Where a robot's forearm turns on its elbow, the gap between the two castings is 2 mm. The elbow has a notch 3.2 mm wide on its right side, at the height of the turning axis. Put a mark on the forearm that lines up with it at zero.

Take the forearm's rear face as datum. There is a flat pad reaching 6 mm forward from it and 27.3 mm high, centred on the axis height. It has two M3 threads, 5.5 mm deep, 3 mm from the rear face and 8 mm above and below centre. The forearm turns 190 degrees each way, so keep at least 1 mm from the elbow. The mark must stay legible after coolant and wiping. Quantity is 400 a year.

A notch in a separate steel plate stays sharp, while one cut in the painted casting would fill and wear. Stainless 304 stays bare and legible. The plate is laser-cut and tumbled.

It is 28 mm high, 7 mm long and 1.5 mm thick, and stands up to 0.5 mm over the pad's edges. It stands 0.5 mm past the forearm's rear face, toward the elbow's notch, and so leaves 1.5 mm of the 2 mm gap when the forearm turns.

The notch is 3 mm wide, close to its mate's 3.2 mm, so a misalignment shows at either edge. It is 4.5 mm deep and lies midway between two 3.4 mm screw holes. Those leave 1.8 mm of metal to each long edge, enough for a part that carries no load. M3 × 6 screws reach 4.5 mm into the threads.

The part in OpenSCAD (millimetres):

```openscad
// J4 zero plate. Its notch meets the one in the elbow's nose when J4, the forearm's turn on the elbow, stands at zero.
// x runs forward, y up and z out from the pad; the forearm's rear face lies at x = FOREARM_BACK = -303, and the turning axis at the height y = 0.

$fn = 96;

FOREARM_LENGTH = 530;
CLEAR_3 = 3.4;
NOSE_X = 225;
FOREARM_BACK = NOSE_X + 2 - FOREARM_LENGTH;
J4_MARK_HALF = 14;
J4_MARK_SCREWS = [[FOREARM_BACK + 3, -8], [FOREARM_BACK + 3, 8]];
J4_MARK_THICK = 1.5;

// The outline of a rectangle with round corners.
module box(x0, x1, y0, y1, r) {
    translate([x0 + r, y0 + r])
        offset(r = r)
            square([x1 - x0 - 2 * r, y1 - y0 - 2 * r]);
}

module notch() {
    hull()
        for (x = [FOREARM_BACK - 2, FOREARM_BACK + 2.5])
            translate([x, 0])
                circle(r = 1.5);
}

linear_extrude(height = J4_MARK_THICK)
    difference() {
        box(FOREARM_BACK - 0.5, FOREARM_BACK + 6.5, -J4_MARK_HALF, J4_MARK_HALF, 1);
        for (p = J4_MARK_SCREWS)
            translate(p)
                circle(d = CLEAR_3);
        notch();
    }
```
